At each end of its stroke, the piston of a 50 mm air cylinder lands on a cushion, and this is that cushion. It sits on a flat cap face, the zero level. In the middle of that face stands a round hub: a neck 28 mm across up to 1.5 mm, then a lip 30 mm across up to 3 mm, where the hub ends as a hard stop. The piston's flat face, at least 47 mm across, should first touch at 4.5 mm.

Each landing brings up to 5.2 J, to be taken within the 1.5 mm before the hub. Air enters from the bore wall beside the cushion and has to reach the piston face to start it moving. The surroundings are greased, with compressed air at up to 10 bar. Two go into each cylinder, 3,000 a year, and they are fitted by hand.

Taking 5.2 J in 1.5 mm means an average force of about 3.5 kN, so the rubber has to be hard: nitrile of 90 Shore A, which also stands grease. That it really stores 5.2 J is an estimate to be tested.

The ring is 45 mm outside, 32 mm inside and 4.5 mm thick. It leaves 2.5 mm to the cylinder bore and 1 mm to the hub's lip, where squeezed rubber can go. A bead 27.6 mm inside and 1.4 mm thick grips the neck. It stretches about 9% to pass the lip, which a thumb can manage.

Four radial notches, 4 mm wide and 0.8 mm deep, cross the landing face and let air in under the piston. The back is flat, so a two-plate mould can part there.

The part in OpenSCAD (millimetres):

```openscad
// Bumper.

$fn = 96;

EDGE = 0.5; // broken edges and the mouths of holes
NECK_D = 28; // the bumper snaps in here
BUMPER_D = 45;
BUMPER_T = 4.5;
BUMPER_BORE = 32;
BEAD_D = NECK_D - 0.4;
BEAD_T = 1.4;
NOTCHES = 4; // let the air reach the whole piston face
NOTCH_W = 4;
NOTCH_DEPTH = 0.8;

eps = 0.01;

module half_section() {
    // bead
    translate([BEAD_D / 2, 0])
        square([(BUMPER_D - BEAD_D) / 2, BEAD_T]);

    // wall, rounded at the top
    hull() {
        translate([BUMPER_BORE / 2, 0])
            square([(BUMPER_D - BUMPER_BORE) / 2, BEAD_T]);
        for (x = [BUMPER_BORE / 2 + EDGE, BUMPER_D / 2 - EDGE])
            translate([x, BUMPER_T - EDGE])
                circle(r = EDGE);
    }
}

module notch() {
    translate([BUMPER_D / 4, -NOTCH_W / 2, BUMPER_T - NOTCH_DEPTH])
        cube([BUMPER_D / 2, NOTCH_W, NOTCH_DEPTH + eps]);
}

difference() {
    rotate_extrude()
        half_section();
    for (i = [0 : NOTCHES - 1])
        rotate([0, 0, i * 360 / NOTCHES])
            notch();
}
```
